Mast frames are welded, so the sideways gap between them varies. Each roller axle ends in a bronze thrust pad, and this part sets how far the pad stands out.

1. Pad: 44 mm diameter, with a 16 mm spigot pressed into the axle's end.
2. Axle end: 35 mm diameter, flush with the roller's inner ring, which reaches from 35 to 48 mm diameter. The outer ring begins at 48.1 mm and turns; it must not be touched.
3. The part also has to keep the inner ring on its axle.
4. The gap to fill is 0.5 to 2.5 mm. It is measured as the frames are nested, and 0.5 mm of play must remain.
5. Side thrust: up to 3.1 kN.
6. Greased, indoors.
7. 3,600 a year over all thicknesses.

A flat ring in graded thicknesses is the simplest adjuster: the fitter measures the gap and picks one. The size drawn here is 1 mm, and the others differ only in the sheet they are cut from.

The 44 mm outside diameter matches the pad. It laps the roller's inner ring by 4.5 mm all round and so holds it on the axle, but stays 2 mm clear of the turning outer ring. The 16.5 mm bore slips over the spigot.

Thrust of 3.1 kN over about 1,300 mm2 is 2.4 MPa, so soft DC01 sheet is enough. It is zinc plated against rust in store.

The 3,600 a year are split over several thicknesses. Laser cutting needs no die and lets the mix change with each batch.

CAD program (OpenSCAD, mm):

```openscad
// Pad shim. Chosen from 0.5 to 2.5 thick as the frames are nested, for 0.5 of side play

$fn = 96;

PAD_D = 44;
PAD_SPIGOT = 16;
PAD_SHIM_T = 1;

linear_extrude(PAD_SHIM_T)
    difference() {
        circle(d = PAD_D);
        circle(d = PAD_SPIGOT + 0.5);
    }
```
